Inside a robot's elbow, a 200 W motor drives a strain wave gear, and this piece joins the two on one axis. Measure from the casing's bulkhead towards the motor. The gear's fixed ring, 70 mm in diameter, stands 3 mm proud of the bulkhead, and its screw heads reach 6 mm. The motor's face must sit at 21 mm. It is 60 mm square, with a pilot 50 mm across and 3 mm long and four M4 screws on a 70 mm circle at its corners. The bulkhead has four M4 threads on an 81 mm circle, in line with the motor's flats, at the bottom of a 93 mm bore. Gear grease must not escape at either joint. The motor's reaction is about 1 N m.

Concentricity matters most here; the load is tiny. The piece is turned from 6061-T6, 91 mm across and 21 mm long, with both centring bores on one axis. A 70 mm bore slips over the gear's ring and a 50 mm bore takes the motor's pilot, each with 0.01 mm of play. The wide bore runs to 9 mm from the bulkhead, which leaves 3 mm over the gear's screw heads.

Each end has a recess 1.1 mm deep for a 1.5 mm O-ring, one round the pilot and one round the gear's ring. The recess at the gear leaves only about 1 mm of wall to the long screw holes, which is the tightest spot. Those screws pass beside the motor's flats, so a key reaches them. The motor's own M4 threads are 7.5 mm deep and stay blind, so grease can't follow them.

CAD program (build123d, mm):

```python
"""Roll motor flange. z runs from the motor toward the gear: the motor's face is at z = 10, the bulkhead at z = 31."""

import math
from typing import NamedTuple
from build123d import *

WAYS = {"+X": (1, 0, 0), "-X": (-1, 0, 0), "+Y": (0, 1, 0), "-Y": (0, -1, 0), "+Z": (0, 0, 1), "-Z": (0, 0, -1)}
UP, DOWN = (Align.CENTER, Align.CENTER, Align.MIN), (Align.CENTER, Align.CENTER, Align.MAX)
PITCH = {3: 0.5, 4: 0.7, 5: 0.8, 6: 1, 8: 1.25, 10: 1.5, 12: 1.75, 16: 2}  # ISO 261, coarse
CLEAR = {3: 3.4, 4: 4.5, 5: 5.5, 6: 6.6, 8: 9, 10: 11, 12: 13.5, 16: 18}  # ISO 273, medium, except M16, which has 17.5 there
EDGE_BREAK = 0.3


class Holes(NamedTuple):
    """Like holes. They open toward way, on the face at level; spots are on the two other axes."""
    way: str
    level: float
    spots: list
    d: float
    depth: float
    kind: str = "through"  # or blind, reamed, reamed through, tapped, tapped through
    sink: tuple = ()  # counterbore or spot face above level: diameter, height
    mouth: float = 0  # diameter of a 60 degree countersink
    passage: float = 0  # the tap drill runs on to this depth


class Turned(NamedTuple):
    """A turned piece along z from start. Outside and bore are (diameter, level where it ends); a bore of 0 is solid."""
    start: float
    outside: list
    bore: list = []


def ring(circle, count, first=0, centre=(0, 0)):
    return [polar(circle / 2, first + 360 * k / count, centre) for k in range(count)]


def polar(radius, angle, centre=(0, 0)):
    return centre[0] + radius * math.cos(math.radians(angle)), centre[1] + radius * math.sin(math.radians(angle))


def plane(way, level=0, spot=(0, 0)):
    """The plane that looks toward way, with its origin at level and spot."""
    origin = list(spot)
    origin.insert("XYZ".index(way[1]), level)
    return Plane(origin, x_dir=(0, 1, 0) if way[1] == "X" else (1, 0, 0), z_dir=WAYS[way])


class StrainWave(NamedTuple):
    """Strain wave set. The circular spline stands on z = 0 and the cup hangs below it."""
    kind: str
    ratio: int
    rated: int
    od: float
    width: float
    circle: float
    teeth: float
    cup: float  # from the spline down to the output face
    boss: float
    boss_t: float  # with its washer ring
    bore: float
    boss_circle: float
    boss_screws: int
    boss_screw: int
    hub: float
    hub_top: float
    grams: tuple
    pilot: tuple = ()  # on the spline, toward the cup: diameter, length


SMALL_PILOT = 50
SMALL_CIRCLE = 70
SMALL_SHAFT = 8
ROLL_GEAR = StrainWave("cup component set 20 with Oldham coupling", 80, 34, 70, 7.5, 62, 50.8, 21.3, 32, 4.3, 16, 24, 8, 5, 20.9, 12.2, (130, 56, 84))
GLAND = (2.1, 1.1)
ROLL_MOTOR_Y = 10
BULKHEAD_Y = 31
ROLL_FLANGE_BOLTS = ring(81, 4)
MOTOR_FLANGE = Turned(ROLL_MOTOR_Y, [(91, BULKHEAD_Y)], [(SMALL_PILOT + 2 * GLAND[0], ROLL_MOTOR_Y + GLAND[1]), (SMALL_PILOT, 22),
                                                         (ROLL_GEAR.od, BULKHEAD_Y - GLAND[1]), (ROLL_GEAR.od + 2 * GLAND[0], BULKHEAD_Y)])
MOTOR_FLANGE_HOLES = Holes("-Z", ROLL_MOTOR_Y, ROLL_FLANGE_BOLTS, CLEAR[4], BULKHEAD_Y - ROLL_MOTOR_Y)
ROLL_MOTOR_TAPS = Holes("-Z", ROLL_MOTOR_Y, ring(SMALL_CIRCLE, 4, 45), 4, 7.5, "tapped")


def outline(points):
    """A flat face through points (u, v); a third number rounds that corner."""
    with BuildSketch() as flat:
        Polygon(*[p[:2] for p in points], align=None)
        for u, v, *corner in points:
            if corner and corner[0]:
                fillet(flat.vertices().sort_by_distance((u, v, 0))[0], corner[0])
    return flat.sketch


def half_section(piece):
    """Corners (radius, level) of a turned piece's outside and of its bore, with the edges broken."""
    def side(steps, sense):
        corners, level = [], piece.start
        for k, (d, end) in enumerate(steps):
            for at, other, inward in ((level, k - 1, 1), (end, k + 1, -1)):
                step = sense * (d - steps[other][0]) / 2 if 0 <= other < len(steps) else 1
                if d >= SMALL_SHAFT and step > EDGE_BREAK and end - level > 2 * EDGE_BREAK:
                    corners += [(d / 2 - sense * EDGE_BREAK, at), (d / 2, at + inward * EDGE_BREAK)][::inward]
                else:
                    corners.append((d / 2, at))
            level = end
        return corners
    return side(piece.outside, 1), side(piece.bore or [(0, piece.outside[-1][1])], -1)


def turn(piece):
    """Revolves a turned piece in the part that is being built."""
    outside, bore = half_section(piece)
    revolve(Plane.XZ * outline(outside + bore[::-1]), Axis.Z)


def drill(*groups):
    """Cuts holes in the part that is being built."""
    for holes in groups:
        with Locations(*[plane(holes.way, holes.level, spot) for spot in holes.spots]):
            if holes.sink:
                Cylinder(holes.sink[0] / 2, holes.sink[1] + 0.5, align=UP, mode=Mode.SUBTRACT)
            Cylinder(holes.d / 2, holes.depth, align=DOWN, mode=Mode.SUBTRACT)
            if holes.mouth:
                Cone(holes.d / 4, holes.mouth / 2, (holes.mouth / 2 - holes.d / 4) / math.tan(math.radians(30)), align=DOWN, mode=Mode.SUBTRACT)
            if holes.kind == "tapped":
                Cylinder(tap_drill(holes.d) / 2, drilled_depth(holes), align=DOWN, mode=Mode.SUBTRACT)


def tap_drill(d):
    return round(d - PITCH[d] + 0.01, 1)


def drilled_depth(holes):
    return holes.passage or holes.depth + 2 * PITCH[holes.d]


with BuildPart() as flange:
    turn(MOTOR_FLANGE)
    drill(MOTOR_FLANGE_HOLES, ROLL_MOTOR_TAPS)

result = flange.part
```
